Between the clamp plate and the top plate of a small quadcopter, 17.5 mm apart, four of these posts hold the roof and anchor the inner screws of the arms; 40,000 are needed a year. On the post's axis an M3 screw enters 6.5 mm from below and another 6 mm from above, both through 3.2 mm holes, and a circuit board's edges pass 2.7 mm and 3.7 mm from that axis. At the two front posts the slanting inner face of a plastic side panel passes 2.5 mm from it; the panel's tabs let it shift 0.25 mm outward. Thrust of 15 N on an arm, 80.5 mm beyond its outer screw and held as little as 12.3 mm inboard of it, pulls on the lower screw with up to 98 N.

The side panel, 2.5 mm from the axis, sets the diameter: a 5 mm round post just touches it, and the panel's outward play, 0.18 mm square to its slanting face, takes up small errors in either. The post passes the board's edge, 2.7 mm from the axis, with 0.2 mm to spare, where a hexagon of that width could catch with a corner.

It is turned from 6061-T6 bar, parted at 17.5 mm and anodised. One 2.5 mm core hole runs right through, so a single drilling serves both threads and chips can leave. Each end is tapped M3 for 7.5 mm, which is 1 mm more than the longer screw reaches, so neither screw bottoms before it clamps.

Around the thread π/4 × (5² − 3²) leaves 12.6 mm² of metal. The 98 N pull alone would give 8 MPa there, but tightening loads the post far more: 0.6 N·m on an M3 screw clamps with about 0.6 / (0.2 × 0.003) = 1,000 N. The foot bears on the least metal, π/4 × (4.4² − 3.2²) = 7.2 mm² between its chamfer and the plate's hole. Even with the whole pull added, 1,098 N gives 153 MPa there, against a yield of at least 240 MPa, so aluminium is enough and steel would only add mass. Chamfers of 0.3 mm on the outer edges keep burrs off the plates.

The model, in FreeCAD:

```python
"""Standoff."""

import FreeCAD as App
import Part
from FreeCAD import Vector

M3_CORE = 2.5
BOTTOM_Z = 7
BOTTOM_T = 2.5
ARM_T = 6
CLAMP_T = 3
TOP_Z = 36
DECK_Z = BOTTOM_Z + BOTTOM_T
ARM_TOP = DECK_Z + ARM_T
CLAMP_TOP = ARM_TOP + CLAMP_T
POST_D, POST_THREAD = 5, 7.5
LEAD_IN = 0.3
STANDOFF_L = TOP_Z - CLAMP_TOP
length = STANDOFF_L

post = Part.makeCylinder(POST_D / 2, length)
post = post.makeChamfer(LEAD_IN, [e for e in post.Edges if isinstance(e.Curve, Part.Circle)])
post = post.cut(Part.makeCylinder(M3_CORE / 2, length))
for z in (0, length - POST_THREAD):
    post = post.cut(Part.makeCylinder(1.5, POST_THREAD, Vector(0, 0, z)))

result = post
Part.show(result)
```
